We need the front wheel of a hand-pumped floor jack, 40,000 a year. It runs on a fixed steel journal 15.8 mm in diameter, whose axis is 31.5 mm above the floor. Measured outward from the frame plate's face, the journal is 18 mm long. Then come a 24 mm washer and a spring washer up to 23 mm, an M12 nut (18 mm across flats) up to 33.8 mm, and the axle's end at 36 mm. A socket spanner must reach the nut with the wheel in place.

With the car on the front edge of the saddle, each wheel carries 11.5 kN and rolls slowly for a few hundred millimetres on concrete. The frame's flange leaves a radius of 33.5 mm free around the axis. The floor is hard, oily and often gritty.

The axle height makes the wheel 63 mm in diameter. Cast iron suits a hard, slow, heavily loaded roller and runs on greased steel without a bush: 11,500 / (15.8 x 17) = 43 MPa on average. It is sand cast; only the hub is faced, drilled and reamed to 16 mm.

The hub is 17 mm long, which leaves 1 mm of end play on the journal. The rim is much wider, 31 mm, to spread the load on the floor. It reaches outward around the nut, and the dish opens from 48 to 55 mm so that a socket spanner fits. A 7 mm web joins hub and rim.

The tread is 0.4 mm higher in radius at 14 mm from the hub's inner end and falls away to both sides. That gives the mould its draft from a parting line there, and it puts the floor's push over the hub, so the wheel doesn't tip on its journal. The push is still 5.5 mm outward of the hub's middle and only 3 mm from its outer end, where the pressure rises to about 2 x 11,500 / (15.8 x 3 x 3) = 162 MPa. Cast iron bears over 500 MPa in compression, so the hub isn't crushed, but that end wears first.

The model, in CadQuery:

```python
"""Front wheel. Its axis is z, which points outward from the frame. The hub's inner end lies on z = 0,
0.5 mm from the frame plate's face when the end play is shared equally."""

import cadquery as cq

WHEEL_D = 63
JOURNAL_D = 16
WHEEL_W = 33.5
HUB_L = 17
WHEEL_SECTION = [(0, 0, 0), (13, 0, 1), (14.5, 8, 3), (24.5, 8, 3), (26, 2.5, 1), (31.1, 2.5, 1.5), (WHEEL_D / 2, 14, 0), (31.1, WHEEL_W, 1.2),
                 (27.5, WHEEL_W, 1.2), (24, 15, 4), (18, 15, 1), (16.5, HUB_L, 0), (0, HUB_L, 0)]


def rounded(corners):
    """A polygon with a radius at each corner."""
    points = [c[:2] for c in corners]
    shape = cq.Sketch().polygon(points + points[:1])
    for x, y, radius in corners:
        if radius:
            shape = shape.vertices(cq.selectors.NearestToPointSelector((x, y, 0))).fillet(radius).reset()
    return shape


wheel = (
    cq.Workplane("XZ")
    .placeSketch(rounded(WHEEL_SECTION))
    .revolve(360, (0, 0, 0), (0, 1, 0))
    .cut(cq.Workplane("XY").circle(JOURNAL_D / 2).extrude(HUB_L))
)

result = wheel
```
